Please design the top flange for one side rail of a carrier's front frame. Measure x from the vehicle's middle and y from the front face of the hinge bulkhead, to which the flange is welded and which ends at x 450.

The rail below is 15 mm plate, centred at x 442.5. A bumper closes the frame at y 2,540. Above the flange:
- body sill with M14 threads at x 527, y 110 and then every 575 mm, five in all, bolted from below;
- equipment tray, held by M12 bolts at x 417, y 110, 310, 440, 640, 910 and 1,240.

Axle bolts (M24) lie below at x 392 and 492, y 950 and 1,170, and need a socket from above. Hoses cross the bulkhead between x 170 and 240. Keep inside x 600.

Steering twists the frame by 52 kN m, felt as 59 kN along each rail. 24 a year.

A 15 mm S355 plate, laser cut, serves as flange and as bolting face. It runs from x 395 to 550, which brings the tray's bolts inside the rail and the body's bolts outside it.

At the bulkhead the plate widens inward to x 260, with an R200 corner. This lengthens the weld from 55 to 190 mm where the steering load enters, and still stays 20 mm clear of the hoses.

Round openings of 56 mm let a socket down to the axle bolts; the inner ones break the plate's edge. There 71 mm of width is left. Even if the plate carried the 59 kN alone, that is 59,000 / (71 x 15) = 55 MPa.

The body bolts get 15.5 mm clearance holes. The tray's M12 holes are drilled and tapped after welding, so they sit true to the finished frame.

CAD program (CadQuery, mm):

```python
"""Front cap: the top flange of a front rail. Here y runs from the rear axle, so the front face of the hinge bulkhead is at y = 1740; z = 0 is the middle of the plate's thickness."""

import cadquery as cq

WHEELBASE = 2800
FRONT_TO = 4280
CAP_IN = 395
CAP_OUT = 550
CAP_T = 15
MOUNT_X = 527
PAD_BOLTS = [(x, y) for x in (-50, 50) for y in (-110, 110)]
FRONT_MOUNTS_Y = [1850 + 575 * k for k in range(5)]
GUSSET_X, GUSSET_L, GUSSET_R = 260, 260, 200  # the front caps widen onto the hinge bulkhead
BULKHEAD_Y = 1700
BULKHEAD_T = 40
TRAY_BOLT_X = 417
TANKS_Y = (1950, 2280)
TANK_FOOT_PITCH = 200
TRAY_BOLTS_Y = [y + s * TANK_FOOT_PITCH / 2 for y in TANKS_Y for s in (-1, 1)] + [2650, 2980]
CLEAR = {3: 3.4, 5: 5.5, 6: 6.6, 8: 9, 10: 11, 12: 13.5, 14: 15.5, 16: 17.5, 20: 22, 24: 26}  # ISO 273 clearance holes

FRONT_FROM = BULKHEAD_Y + BULKHEAD_T

cap = (
    cq.Workplane("XY")
    .polyline([
        (GUSSET_X, FRONT_FROM),
        (CAP_OUT, FRONT_FROM),
        (CAP_OUT, FRONT_TO),
        (CAP_IN, FRONT_TO),
        (CAP_IN, FRONT_FROM + GUSSET_L),
        (GUSSET_X, FRONT_FROM + CAP_T),
    ])
    .close()
    .extrude(CAP_T / 2, both=True)
)
cap = cap.edges("|Z").edges(cq.selectors.NearestToPointSelector((CAP_OUT, FRONT_FROM, 0))).fillet(20)
cap = cap.edges("|Z").edges(cq.selectors.NearestToPointSelector((CAP_IN, FRONT_FROM + GUSSET_L, 0))).fillet(GUSSET_R)

cap = (
    cap.faces(">Z").workplane(origin=(0, 0, 0))
    .pushPoints([(MOUNT_X, y) for y in FRONT_MOUNTS_Y])
    .hole(CLEAR[14])
    .pushPoints([(TRAY_BOLT_X, y) for y in TRAY_BOLTS_Y])
    .hole(12)
    .pushPoints([(x, WHEELBASE + y) for _, y in PAD_BOLTS[:2] for x in (CAP_IN, CAP_IN + 100)])
    .hole(2 * 28)  # lets a socket down to the axle bolts
)

result = cap
```
